- One of two parallel plates, 48 mm apart, that hold a robot elbow's belt gearing and, with two side walls, form the upper arm's frame.
- Datum: elbow axis; distances run back along the arm.
- Bearing seat, 57 mm pilot, at 0, held by four M3 screws through the plate on a 32.4 mm radius, at 45° to the arm.
- Adjusting bush, 26.5 mm, at 101.7 and 2 mm off the centre line, with two M3 screws on a 16.75 mm radius, across the arm.
- Flanged bearings 19 × 6 mm (flange 22 × 1.5) at 163 and 263.5. The last must stand 2 mm out, as pilot for a brake with three M3 screws on a 21 mm radius.
- Belt idler, M4, at 237.5 and 17 off centre, on the bush's side, with 8 mm of travel across the arm.
- Side walls 42 mm off centre, with ribs every 32 mm from 98 to 290; the second from each end takes a 3 mm dowel, the others an M3 screw.
- Round cover outside: 113 mm bore at 72, 135 at 280. Its M3 screws stand on both sides, 42 off centre at 86, 48 at 180 and 50 at 280.
- Elbow cover: M3 screws at 0, 44.5 off centre on both sides.
- Cable clip outside: one M3 screw at 208.3 and 27.2 off centre, on the bush's side.
- Loads: 460 N from the belt at the elbow seat, 35 N m twisting the arm.
- 30 a year.

A flat plate of 5052, 3 mm thick, is enough. The walls and plates form a box of 84 × 51 mm, so 35 N m gives 35,000/(2 × 84 × 51)/3 = 1.4 MPa of shear.

Ahead of the walls there is no box, and the stress is higher. The twist pushes the two plates' elbow ends opposite ways with 35,000/51 = 690 N each. At the first rib, 98 mm back, that bends a plate edgewise with 67,600 N mm. Through the bush's bore its section modulus is 3 × (94³ − 26.5³)/(6 × 94) = 4,300 mm³, so the stress is 16 MPa. The belt's 460 N adds 460/(3 × 67.5) = 2.3 MPa. 5052-H32 yields at about 190 MPa.

The laser cuts the outline and leaves the four bearing openings 1.5 to 2 mm small. They are then bored in one set-up with the four dowel holes, because these fix how well the shafts line up with the other plate.

A 19 mm bearing reaches 1.5 mm through the sheet. At 263.5 its flange is let in by 0.5 mm, which gives the 2 mm pilot for the brake.

The idler's slot is 4.5 mm wide and 12.5 long, across the arm. The plate is 110 mm wide at the root and narrower toward the elbow, to stay inside the tapering cover. Brake, bush and covers screw into M3 threads in the sheet, so no loose nuts lie near the belts.

CAD program (CadQuery, mm):

```python
"""Cover plate of axis J4, the elbow.

The origin lies on the elbow axis, midway between the two plates; the inner face is at z = 24.
x runs toward the elbow, so the brief's distances back along the arm are negative here.
"""

import math
import cadquery as cq

EDGE = 0.4
SLIDE = 0.015  # on a seat that slides over a bearing or a dowel (G7)
CLEAR = {3: 3.4, 4: 4.5}
TICK_INDEX = 1.5
FLANGE_WIDTH = 1.5
STAND_OUT = 2  # of a rotor's bearings from the plates: the pilots of motor cup and brake
CLIP_REACH = 7.5

gap, sheet = 24, 3
main_D = 52
small_D, small_B, small_flange = 19, 6, 22
shafts = [(-101.7, 0), (-163, 0), (-263.5, 0)]
cover_screws = [(-280, 50), (-180, 48), (-86, 42), (-280, -50), (-180, -48), (-86, -42)]
tongue = 55
outline = [(-294, -44, 3), (-280, -50, 5), (-180, -48, 5), (-86, -42, 5), (-61, -46.5, -10), (-39, -46.5, -10), (0, 0, 50), (-39, 46.5, -10),
           (-61, 46.5, -10), (-86, 42, 5), (-180, 48, 5), (-280, 50, 5), (-294, 44, 3)]


def polar(r, degrees, centre=(0, 0)):
    return centre[0] + r * math.cos(math.radians(degrees)), centre[1] + r * math.sin(math.radians(degrees))


def heading(a, b):
    return math.degrees(math.atan2(b[1] - a[1], b[0] - a[0]))


def bolt_circle(r, count, start, centre=(0, 0)):
    return [polar(r, start + 360 * k / count, centre) for k in range(count)]


def around(wheels, z):
    """The outline of a string laid anticlockwise round circles (x, y, r); a negative radius presses in from outside."""
    pairs = list(zip(wheels, wheels[1:] + wheels[:1]))
    normals = [heading(a, b) - math.degrees(math.acos((a[2] - b[2]) / math.dist(a[:2], b[:2]))) for a, b in pairs]
    string = cq.Workplane("XY", origin=(0, 0, z)).moveTo(*polar(wheels[0][2], normals[-1], wheels[0]))
    for k, (a, b) in enumerate(pairs):
        on, off = normals[k - 1], normals[k]
        wrap = (off - on) % 360 if a[2] > 0 else -((on - off) % 360)
        string = string.threePointArc(polar(a[2], on + wrap / 2, a), polar(a[2], off, a)).lineTo(*polar(b[2], off, b))
    return string.close()


# bearing seat
seat_pilot = main_D + 5
seat_circle = seat_pilot / 2 + 1.3 * 3
seat_radius = math.ceil(seat_circle + 3)

# A bush that carries the slow layshaft's bearing off its centre; two screws in arc slots clamp its flange.
throw, bush_wall, rim = 2, 3.75, 3.5
body = small_D + 2 * bush_wall
centre = (shafts[0][0], shafts[0][1] + throw)
circle = body / 2 + rim
index = circle + rim + TICK_INDEX

# The idler slides in a slot, and tensions a fast belt
pitch, line, back, idler_radius = 3, 0.38, 1.27, 10
pinion, wheel, idler_at, idler_press, travel = 16, 72, 26, 8.9, 8
r, big = [round(teeth * pitch / (2 * math.pi) - line, 2) for teeth in (pinion, wheel)]
slope = math.asin((big - r) / math.dist(shafts[2], shafts[1]))
out = (r + idler_at * math.sin(slope) + back + idler_radius - idler_press) / math.cos(slope)
idler = (shafts[2][0] + idler_at, out)

# The second rib from each end takes a dowel, the others a screw.
wall_y, wall_screw = 42, 3
ribs = [-290 + k * 32 for k in range(7)]
dowels = [(x, s * wall_y) for s in (1, -1) for x in (ribs[1], ribs[-2])]
wall_screws = [(x, s * wall_y) for s in (1, -1) for x in ribs if x not in (ribs[1], ribs[-2])]

# threads, at their major diameter
taps = cover_screws + bolt_circle(circle, 2, 90, centre)
taps += [polar(CLIP_REACH, -40, (-214, 32))]
taps += bolt_circle((seat_radius + tongue) / 2 - 1, 2, 90)
taps += bolt_circle(21, 3, 90, shafts[2])

plate = around(outline, gap).extrude(sheet)

# bores for the bearing seat, the eccentric and the middle shaft's bearing
plate = (
    plate.pushPoints([(0, 0)]).circle((seat_pilot + SLIDE) / 2).cutBlind(sheet)
    .pushPoints([centre]).circle((body + SLIDE) / 2).cutBlind(sheet)
    .pushPoints([shafts[1]]).circle((small_D + SLIDE) / 2).cutBlind(sheet)
)
plate = plate.faces("<Z").edges().filter(lambda e: e.IsClosed()).chamfer(EDGE)

# dowel holes
plate = plate.pushPoints(dowels).circle((wall_screw + SLIDE) / 2).cutBlind(sheet)
plate = plate.faces("<Z").edges().filter(lambda e: e.IsClosed() and e.radius() < 2).chamfer(EDGE - SLIDE / 2)

# The flange of a rotor's bearing is let into the plate by this.
rotor_recess = STAND_OUT + sheet + FLANGE_WIDTH - small_B
plate = (
    plate.pushPoints([shafts[2]]).circle((small_D + SLIDE) / 2).cutBlind(sheet)
    .pushPoints([shafts[2]]).circle((small_flange + 0.5) / 2).cutBlind(rotor_recess)
)

# screw holes, index hole and the idler's slot
plate = (
    plate.pushPoints(bolt_circle(seat_circle, 4, 45) + wall_screws).circle(CLEAR[3] / 2).cutBlind(sheet)
    .pushPoints(taps).circle(3 / 2).cutBlind(sheet)
    .pushPoints([(centre[0] + index, centre[1])]).circle(TICK_INDEX / 2).cutBlind(sheet)
    .pushPoints([idler]).slot2D(travel + CLEAR[4], CLEAR[4], 90).cutBlind(sheet)
)

result = plate
```
